A robot's forearm is an aluminium tube, 55 mm outside with a 1.5 mm wall. At its far end it must plug into the first wrist housing and come off again for service. You design the end piece; it stays in the tube for good.

From the joint's face, the housing's collar begins 0.5 mm in and is 72 mm outside. Its bore is 64 to a depth of 6.7, then narrows to 62.8, with a shoulder at 10 that is open inside 60. It has eight radial holes for M2.5 countersunk screws, 3.85 in, and a 3.1 mm notch at 22.5° that sets the angle. The tube starts 7 mm out from the face. Its end can be bored by up to 0.25 mm a side.

Four cores with their contacts pass through. The joint sees 36 N m at peak, in bending or in twist, and must be watertight. 100 a year.

Welding would soften the thin tube, so I bond this piece in. It is turned from thick 6061 tube, 42 mm long, with a clear 48 mm bore for the harness.

The spigot is 63.97 mm across, stepping down to 62.6 at its groove for a 1.5 mm O-ring. Eight M2.5 threads, 5 deep, stay blind, so they don't leak. A 3 mm pin clocks it. Outside, a cone leads from the collar's 72 mm down to the tube's 55.

The lap is 25 mm long. Lands at its root and at the tube's inner step centre it, leaving 0.17 mm for epoxy over about 18 mm between them. At 36 N m the bond sees 36,000 / (π × 26.1² × 18) = 0.9 MPa, little for epoxy. Two 3.3 mm holes take blind rivets, closed at their blind end so that they don't leak, which secure the lap if the bond fails and carry the earth across the glue.

The model, in build123d:

```python
"""Wrist tube end."""

import math
from dataclasses import dataclass, replace
from build123d import *

PITCH = {2: 0.4, 2.5: 0.45, 3: 0.5, 4: 0.7, 5: 0.8, 6: 1, 8: 1.25, 10: 1.5}
PIN_PRESS = 0.01  # the holes of pressed pins are reamed this much under size
DRILL_POINT, JIG_POINT = 140, 118  # carbide drills on the machines, HSS in the jigs
SPIGOT = 10  # from the joint's face to the collar's shoulder
SPIGOT_PLAY = 0.03
COLLAR_WALL = 4
FACE_GAP = 0.5  # from the joint's face to the collar's end
RIM_SCREWS = 8  # class 10.9, tightened crosswise on a dry pilot: M3 to 1.4 N m, M2.5 to 0.8
PIN_D, PIN_L, PIN_Z, PIN_ANGLE = 3, 6, -2.5, 22.5  # clocking pin
PILOT_END = -6.7
SEAL_STEP = 0.6
NOSE_PLAY = 0.1
O_GROOVE_W = 1.9
O_GLAND = 1.15
O_Z = -8.25
O_STRETCH = 0.5  # of its bore in the groove
BAND_FREE = 0.98
CAP_LUG = 3
SPLINE_Z = -2  # face of the circular spline
SEAL_W, SEAL_RIB = 4, 1.5
PLATE_RIM = 2
SLEEVE_FLANGE, SLEEVE_WALL, SLEEVE_FLOOR, SLEEVE_SPIGOT, SLEEVE_HUB = 4, 2, 5, 1.5, 2
MAGNET_OVER = 2
RING_T = 2
RING_GAP = 0.6
READER_T = 1
READER_SEAT = 1.3
BRACKET_T = 5
STEADY_FLOAT = 0.5  # each way, of the cable tube's bearing in the bracket
BOARD_T = 1.6
BEARINGS = {"6700": (10, 15, 4, 11.8), "6701": (12, 18, 4, 14), "6802": (15, 24, 5, 17.9), "6803": (17, 26, 5, 19.9),
            "6804": (20, 32, 7, 23.8), "6805": (25, 37, 7, 28.8)}  # ISO 15 bore, outside, width; inner ring's outside


@dataclass(frozen=True)
class Stack:
    """The parts behind the motor that joints of like size share."""
    name: str
    front: str  # motor bearings
    rear: str
    steady: str  # bearing of the cable tube
    outer_seal: tuple  # shaft and bore; the two lip seals shut the grease in the reducer
    inner_seal: tuple
    shaft_bore: float
    cam_screw: float
    brake_d: float
    brake_l: float
    pillar_pcd: float
    pillars: tuple  # under the board, and from it to the cap
    board_d: float
    peak_amps: float
    cooled: bool
    wire_d: float  # of the power cores in the cable tube: 2.5 or 1 mm2, fine strands in ETFE, made for torsion
    lay: float  # radius on which the grommets hold them
    plug_x: float  # end of their plug

    def __post_init__(self):
        v = vars(self)
        v.update(tube_d=self.shaft_bore - 1, tube_bore=self.shaft_bore - 4, tube_end=BEARINGS[self.steady][0], ring_bore=BEARINGS[self.rear][0] - 1,
                 cam_pcd=(BEARINGS[self.front][0] + self.shaft_bore) / 2, brake_pcd=self.brake_d - 6, spigot_r=self.brake_d / 2 + 0.5, socket_r=self.board_d / 2 - 5.5)
        v["board_slot"] = self.tube_end, self.tube_bore  # oval, so that its grommet can't turn
        v["reader_h"] = SLEEVE_SPIGOT + self.brake_l + 2 * RING_GAP + RING_T + READER_T  # over the encoder bracket's feet
        v["bracket_h"] = round(self.reader_h + BRACKET_T + READER_SEAT, 1)


SMALL = Stack("Small", "6804", "6802", "6700", outer_seal=(20, 26), inner_seal=(22, 28), shaft_bore=12, cam_screw=2, brake_d=39, brake_l=13,
              pillar_pcd=48, pillars=(30, 8), board_d=60, peak_amps=7, cooled=False, wire_d=1.8, lay=2, plug_x=15)


@dataclass(frozen=True)
class Size:
    """One size of joint. z runs from the output face to the cap; the branch points along x."""
    name: str
    stack: Stack
    d: float  # housing
    length: float  # over the cap
    wall: float
    branch_z: float
    branch_l: float  # from the axis to the band
    blend: float
    band: float
    cap: tuple  # its depth opposite the branch, at the sides, and at the branch
    rim_screw: tuple
    gear: int  # frame size of the strain wave unit
    gear_screws: int
    gear_screw_l: float
    output_screws: int
    spline_w: float
    race_w: float
    hat_t: float
    motor: tuple  # outside, stack, length over the windings, stator bore, rotor bore, bare rim, lead
    motor_nm: float
    lead_r: float
    brake_nm: float
    torque: tuple  # what the reducer bears: without a time limit, in starts and stops, and for a moment

    def __post_init__(self):
        v = vars(self)
        v["r"] = self.d / 2
        v["branch_r"] = self.r - 0.5
        v["collar_r"] = self.r - 1
        v["band_bore_r"] = round(BAND_FREE * self.collar_r - 0.05, 1)
        v["pilot_r"] = self.collar_r - COLLAR_WALL
        v["seal_r"] = self.pilot_r - SEAL_STEP
        v["o_ring_bore"] = 2 * (self.seal_r - O_GLAND) - O_STRETCH
        v["rim_z"] = -(self.band + FACE_GAP) / 2 - 0.1
        v["gear_r"] = self.r - 2
        v["gear_pcd"] = self.d - 10
        v["spline_r"] = self.r - 12
        v["output_pcd"] = 2 * self.spline_r - (8 if self.gear == 20 else 6)
        v["pitch_r"] = round(self.gear * 1.27, 1)
        v["race_z"] = SPLINE_Z + self.spline_w
        v["outer_z"] = self.race_z + 2
        v["brim_r"] = self.gear_pcd / 2 - 3
        v["hat_z"] = self.race_z + self.race_w + 1
        v["plate_z"] = self.hat_z + self.hat_t
        v["sleeve_z"] = self.plate_z + PLATE_RIM
        v["ledge_z"] = self.sleeve_z + SLEEVE_FLANGE
        v["ledge_thread"] = self.outer_z + self.gear_screw_l - self.ledge_z + 1
        v["ledge_end"] = self.ledge_z + self.ledge_thread + 4
        v["sleeve_r"] = self.motor[0] / 2 + SLEEVE_WALL
        v["ledge_r"] = self.gear_pcd / 2 - 3.5
        v["front_z"] = self.plate_z
        v["front_end"] = self.front_z + BEARINGS[self.stack.front][2]
        v["seal_z"] = self.front_z - SEAL_RIB - SEAL_W
        v["stator_z"] = self.front_end + 3 + MAGNET_OVER
        v["winding_z"] = self.stator_z + (self.motor[1] + self.motor[2]) / 2
        v["floor_z"] = self.winding_z + 1
        v["rear_z"] = self.floor_z - SLEEVE_HUB
        v["deck_z"] = self.floor_z + SLEEVE_FLOOR
        v["brake_z"] = self.deck_z + SLEEVE_SPIGOT
        v["bracket_z"] = self.deck_z + self.stack.reader_h
        v["motor_ring_z"] = self.bracket_z - READER_T - RING_GAP - RING_T
        v["steady_z"] = self.bracket_z + STEADY_FLOAT
        v["output_ring_z"] = self.bracket_z + BRACKET_T + READER_T + RING_GAP
        v["board_z"] = self.deck_z + self.stack.pillars[0]
        v["post_z"] = self.board_z + BOARD_T + self.stack.pillars[1]
        v["mouth_z"] = self.length - self.cap[0] - CAP_LUG


WRIST_SIZE = Size("Wrist", SMALL, d=74, length=95.5, wall=3, branch_z=49, branch_l=45, blend=7, band=7, cap=(38, 27, 5.5), rim_screw=(2.5, 8),
                  gear=14, gear_screws=8, gear_screw_l=25, output_screws=8, spline_w=6, race_w=13, hat_t=2.5,
                  motor=(50, 8, 16, 35, 26, 1.6, 1.4), motor_nm=0.25, lead_r=21.5, brake_nm=0.25, torque=(10, 36, 70))
FORE_D = 55
TUBE_WALL = 1.5
END_CONE, END_LAP, END_WALL = 7, 25, 2  # tube ends
LAP_SKIM, LAP_LAND, LAP_PLAY, BOND = 0.1, 3, 0.04, 0.15  # a lap is centred in the bored tube at its root and its tip, with the epoxy between them
RIVET_SIDE, RIVET_SPREAD = {"Shoulder": 90, "Elbow": -90, "Wrist": -90}, 25
RIVET_HOLE = 3.3


def bevelled(corners):
    """A closed outline; a third number at a corner is its chamfer."""
    points = []
    for before, here, after in zip([corners[-1], *corners], corners, [*corners[1:], corners[0]]):
        if len(here) == 2:
            points.append(here)
            continue
        for other in (before, after):
            share = here[2] / math.dist(here[:2], other[:2])
            points.append((here[0] + (other[0] - here[0]) * share, here[1] + (other[1] - here[1]) * share))
    return points


def half_section(corners):
    """The sketch of a round piece, from its (radius, z) corners."""
    return Face(Wire.make_polygon([(r, 0, z) for r, z in dict.fromkeys(bevelled(corners))]))


def radial(r, z, angle):
    """A place on a barrel, with its z outward."""
    return Rot(0, 0, angle) * Pos(r, 0, z) * Rot(0, 90, 0)


@dataclass
class Holes:
    """Like holes; each spot lies on the surface, with its z out of the metal."""
    spots: list
    d: float
    depth: float
    through: bool = False
    thread: float = 0  # pitch
    reamed: bool = False
    seat: tuple = ()  # counterbore: diameter, depth
    sink: float = 0  # countersink: diameter
    point: float = DRILL_POINT

    @property
    def drill(self):
        return self.d - self.thread - 0.2 * self.reamed

    @property
    def drilled(self):
        return self.depth + (0 if self.through else 2 * self.thread + 0.6 * self.reamed)

    def room(self):
        r, over = self.d / 2, 0.01
        mouth = [(self.seat[0] / 2, over), (self.seat[0] / 2, -self.seat[1]), (r, -self.seat[1])] if self.seat else \
            [(self.sink / 2 + over, over), (r, r - self.sink / 2)] if self.sink else [(r, over)]
        point = self.drill / 2 / math.tan(math.radians(self.point / 2))
        floor = [(0, -self.depth)] if self.drilled == self.depth else [(self.drill / 2, -self.depth), (self.drill / 2, -self.drilled), (0, -self.drilled - point)]
        hole = Solid.revolve(half_section([(0, over), *mouth, (r, -self.depth), *floor]), 360, Axis.Z)
        return [spot * hole for spot in self.spots]


def tapped(spots, d, depth, through=False, pitch=None):
    return Holes(spots, d, depth, through, thread=pitch or PITCH[d])


def jigged(holes):
    return replace(holes, point=JIG_POINT)


def drill(*patterns):
    for holes in patterns:
        add(holes.room(), mode=Mode.SUBTRACT)


def turned(corners, *patterns):
    """A round piece with its holes."""
    with BuildPart() as piece:
        revolve(half_section(corners), Axis.Z)
        drill(*patterns)
    return piece.part


def rim_spots(j, r):
    return [radial(r, j.rim_z, k * 360 / RIM_SCREWS) for k in range(RIM_SCREWS)]


def spigot_outside(j):
    """Corners from the spigot's leading edge past the O-ring's groove to the pilot."""
    nose, root, low, high = j.seal_r - NOSE_PLAY, j.seal_r - O_GLAND, O_Z - O_GROOVE_W / 2, O_Z + O_GROOVE_W / 2
    return [(nose, -SPIGOT, 0.3), (nose, low), (root, low), (root, high), (nose, high), (j.pilot_r - SPIGOT_PLAY / 2, PILOT_END)]


def spigot_holes(j):
    r = j.pilot_r - SPIGOT_PLAY / 2
    return [jigged(tapped(rim_spots(j, r), j.rim_screw[0], j.rim_screw[1] - COLLAR_WALL + 1)), jigged(Holes([radial(r, PIN_Z, PIN_ANGLE)], PIN_D - PIN_PRESS, PIN_L / 2, reamed=True))]


def mouth(j):
    """Where the spigot that enters a housing's branch has its origin."""
    return Pos(j.branch_l + j.band, 0, j.branch_z) * Rot(0, 90, 0)


def lap_r(tube_d):
    return tube_d / 2 - TUBE_WALL + LAP_SKIM - LAP_PLAY / 2


def lap_outside(tube_d, z):
    """Corners from a lap's shoulder, at z, to its tip."""
    r = lap_r(tube_d)
    return [(r + BOND, z), (r + BOND, z + LAP_LAND), (r, z + LAP_LAND + BOND), (r, z + END_LAP, 0.6)]


def rivet_spots(j, r, z):
    return [radial(r, z + END_LAP / 2, RIVET_SIDE[j.name] + k * RIVET_SPREAD) for k in (-1, 1)]


def tube_end_section(j, tube_d):
    r, wide = j.pilot_r - SPIGOT_PLAY / 2, tube_d / 2 - TUBE_WALL - END_WALL
    bore = min(wide, j.pilot_r - j.rim_screw[1])
    step = [(wide, 3), (bore, -1)] if bore < wide else []
    return [(bore, -SPIGOT, 1), *spigot_outside(j), (r, -0.3), (j.collar_r, -0.3), (j.collar_r, 0.5), (tube_d / 2, END_CONE), *lap_outside(tube_d, END_CONE), (wide, END_CONE + END_LAP, 0.4), *step]


def tube_end_holes(j, tube_d):
    return [*spigot_holes(j), Holes(rivet_spots(j, lap_r(tube_d), END_CONE), RIVET_HOLE, END_WALL + 1, True)]


j = WRIST_SIZE
tube_d = FORE_D

result = turned(tube_end_section(j, tube_d), *tube_end_holes(j, tube_d))
```
